Each elbow of a serving robot carries a decorative ring, and this part closes the ring's middle to hide the screws. Heights are from the ring's inner web.

- Ring: 62 mm bore, top at 10 mm.
- Groove in the bore: 64.4 mm diameter from the web to 2.6 mm, then narrowing to the bore at 3.8 mm.
- Three screw heads on the web, 16 mm from the centre, 7.6 mm across and 2.2 mm high.
- It goes in by hand and stays in when brushed against, but a technician can prise it out without damage.
- It may not stand above the ring.
- No visible fastener; painted like the arm; 200 a year.

Hidden fixing plus easy removal means a snap fit, and printed PA12 is tough enough to flex again and again.

The cap is a low dome of 61 mm diameter, 0.5 mm clear of the bore all round. Its middle is level with the ring's top. Three posts at the rim stand on the web, so it can't be pushed in too far, and it clears the screw heads.

From each post a finger runs round the bore, 14 mm long and 1.5 mm thick. Running along the circumference, it gets a length that the 10 mm depth couldn't give. A barb at its end reaches 0.8 mm past the bore into the groove. Passing the bore strains the finger by 3 × 1.5 × 0.8 / (2 × 12.5²), about 1.2%, which PA12 takes repeatedly.

The barb's ramp is 30° going in and 45° coming out, so it enters easily, holds better and still lets go when prised.

CAD program (FreeCAD, mm):

```python
"""Elbow cap. A low dome on three posts. From each a spring finger runs round to a barb, ramped at 30 degrees to go in and 45 to come out.
z = 0 lies 2 mm below the face of the ring's web, on which the posts stand."""

import math
import FreeCAD as App
import Part
from FreeCAD import Vector

ELBOW_GAP = 0.5
ELBOW_RING = (46, 31)
RING_WEB = 2
FINGER_L, FINGER_T, FINGER_H, BARB = 14, 1.5, 4.2, 0.8  # the snap fingers: 1.2% strain, 14 N to prise the cap out
radii = ELBOW_RING
gap = ELBOW_GAP
rim_height = 10

bore = radii[1]
r, out, low, post = bore - gap, bore - 0.3, RING_WEB + 0.5, 4
sections = [  # from and length along the bore, and the section
    (0, post, [(out - post, RING_WEB), (out, RING_WEB), (out, rim_height - 1.5), (out - post, rim_height - 1.5)]),
    (post, FINGER_L, [(out - FINGER_T, low), (out, low), (out, low + FINGER_H), (out - FINGER_T, low + FINGER_H)]),
    (post + FINGER_L - 3, 3, [(out, low), (bore + BARB, low + 1.9), (bore + BARB, low + 2.4), (out, low + 3.5)]),
]
origin, axis = Vector(0, 0, 0), Vector(0, 0, 1)

# the dome's arc is level at the axis and falls 2 mm to the rim
dome_radius = (r**2 + 2**2) / (2 * 2)
half = math.atan2(2, r)
top = Vector(0, 0, rim_height + 2)
middle = Vector(dome_radius * math.sin(half), 0, rim_height + 2 - dome_radius * (1 - math.cos(half)))
rim = Vector(r, 0, rim_height)
outline = Part.makePolygon([top, Vector(0, 0, rim_height - 1.5), Vector(r, 0, rim_height - 1.5), rim])
arc = Part.Arc(rim, middle, top).toShape()
dome = Part.Face(Part.Wire(outline.Edges + [arc])).revolve(origin, axis, 360)

pieces = []
for angle in (0, 120, 240):
    for start, length, section in sections:
        points = [Vector(x, 0, z) for x, z in section]
        face = Part.Face(Part.makePolygon(points + points[:1]))
        piece = face.revolve(origin, axis, math.degrees(length / bore))
        piece.rotate(origin, axis, angle + math.degrees(start / bore))
        pieces.append(piece)

result = dome.multiFuse(pieces).removeSplitter()
Part.show(result)
```
